Under a robot's wrist, an air hose winds round a drum as the tool turns. The drum's wall is a rolled stainless band, 394 mm outside diameter and 2 thick. You design the piece that carries this band and fixes it to the wrist.

All positions are from the tool axis. The housing's flat underside has four M6 threads on radius 126, the first at 45°. A gearbox of 222 mm diameter passes through the middle. A measuring cartridge of 12 mm diameter comes through at radius 122, at 180°. Outside, a hose clip begins at radius 208.

The hose pulls lightly, and the drum itself stands still. It hangs over open bread crates, so no coating that can flake. We need 300 a year.

The housing is flat and the load light, so a flat disc is enough: 2 mm stainless 304, the band's own material and thickness, laser-cut and welded to it. Both are passivated together afterwards, which leaves no coating over the bread.

The disc is 398 mm across. That is 2 mm more than the band on every side, a ledge for the weld, and still 9 mm clear of the hose clip. The middle is open to 225 mm, so the 222 mm gearbox passes with 1.5 mm a side.

Four 6.6 mm holes on radius 126 take the M6 screws. A 13 mm hole at radius 122 lets the cartridge through and leaves 3 mm of metal to the central opening, enough for a place that carries nothing.

The part in OpenSCAD (millimetres):

```openscad
// Drum web.

$fn = 96;

CLEARANCE_6 = 6.6;
GAUGE4_R = 122;
DRUM_SCREWS_R = 126;
SHEET_T = 2;
DRUM_WALL_R = 195;
outside = 2 * (DRUM_WALL_R + 4);
thickness = SHEET_T;
bore_d = 225;
gauge_hole_d = 13;

module circle_of(radius, count, first = 0) {
    for (k = [0 : count - 1])
        rotate(first + 360 * k / count)
            translate([radius, 0])
                children();
}

linear_extrude(height = thickness)
    difference() {
        circle(d = outside, $fn = 360);
        circle(d = bore_d, $fn = 360);
        circle_of(DRUM_SCREWS_R, 4, 45)
            circle(d = CLEARANCE_6);
        translate([-GAUGE4_R, 0])
            circle(d = gauge_hole_d);
    }
```
